Three measuring electrodes, each 12 mm thick and set on a 9.6 mm radius round a vertical axis, are lowered into this piece between measurements and must stand in liquid, with their tips 133 mm above the ground. It hangs from a post of slotted profile that takes M6 screws in its middle slot: the post's face lies 32 mm to the right of that axis and the slot 34 mm behind it. A pot with its underside at 160 mm above the ground passes overhead. The load is only the liquid, splashes and a knock from a hand; three are needed a year.

The electrodes fill a circle of 2 × (9.6 + 6) = 31.2 mm, so a bore of 36 mm leaves 2.4 mm all round for an arm that isn't quite true. The bore's floor lies at 130 mm, 3 mm under the tips, and the rim at 156 mm, 4 mm below the passing pot. That leaves up to 23 mm of each electrode wet.

The post stands off to one side and behind, so cup, arm and tab form an awkward shape for sheet or turning but an easy one to sinter in PA12, with no tool for three pieces. Walls are 2.5 mm and the floor 3 mm. A 12 mm wide web joins the cup to a 5 mm tab on the post's face. Its two 6.6 mm holes are 30 mm apart, one above the other in the same slot, so the cup can't turn. Washers spread the screws' load on the plastic.

The model, in build123d:

```python
"""Storage cup. Keeps the electrodes wet; its tab lies against the arm post."""

from build123d import *

CLEAR = {3: 3.4, 4: 4.5, 5: 5.5, 6: 6.6, 8: 9}
BAR = 30
HALF = BAR / 2
RAIL_X = 182
POST_Y = -460
POT_Y = -494
CROSS = (-15, 135)
ELECTRODE_X = 0
CUP_R, CUP_Z, CUP_SCREWS = 20.5, (127, 156), (150, 180)  # the pot passes over it
CUP_X = ELECTRODE_X + CROSS[1]
X = Vector(1, 0, 0)
Z = Vector(0, 0, 1)
ON_BASE = (Align.CENTER, Align.CENTER, Align.MIN)


def block(x, y, z, mode=Mode.ADD):
    """A box between two values on each axis."""
    with Locations((sum(x) / 2, sum(y) / 2, sum(z) / 2)):
        Box(abs(x[1] - x[0]), abs(y[1] - y[0]), abs(z[1] - z[0]), mode=mode)


def rod(d, start, along, length, mode=Mode.ADD):
    with Locations(Plane(start, z_dir=along)):
        Cylinder(d / 2, length, align=ON_BASE, mode=mode)


def pierce(d, points, along=Z, depth=15):
    """Holes through a wall, from depth before each point to depth behind it."""
    with Locations(*[Plane(Vector(p), z_dir=along) for p in points]):
        Cylinder(d / 2, 2 * depth, mode=Mode.SUBTRACT)


face = RAIL_X - HALF - CUP_X
with BuildPart() as cup:
    rod(2 * CUP_R, (0, 0, CUP_Z[0]), Z, CUP_Z[1] - CUP_Z[0])
    block((face - 5, face), (-6, POST_Y - POT_Y + 11), (CUP_Z[0] + 10, CUP_SCREWS[1] + 9))
    block((0, face), (-6, 6), (CUP_Z[0] + 10, CUP_Z[1]))
    rod(2 * CUP_R - 5, (0, 0, CUP_Z[0] + 3), Z, CUP_Z[1], Mode.SUBTRACT)
    pierce(CLEAR[6], [(face, POST_Y - POT_Y, z) for z in CUP_SCREWS], X, 6)

result = cup.part
```
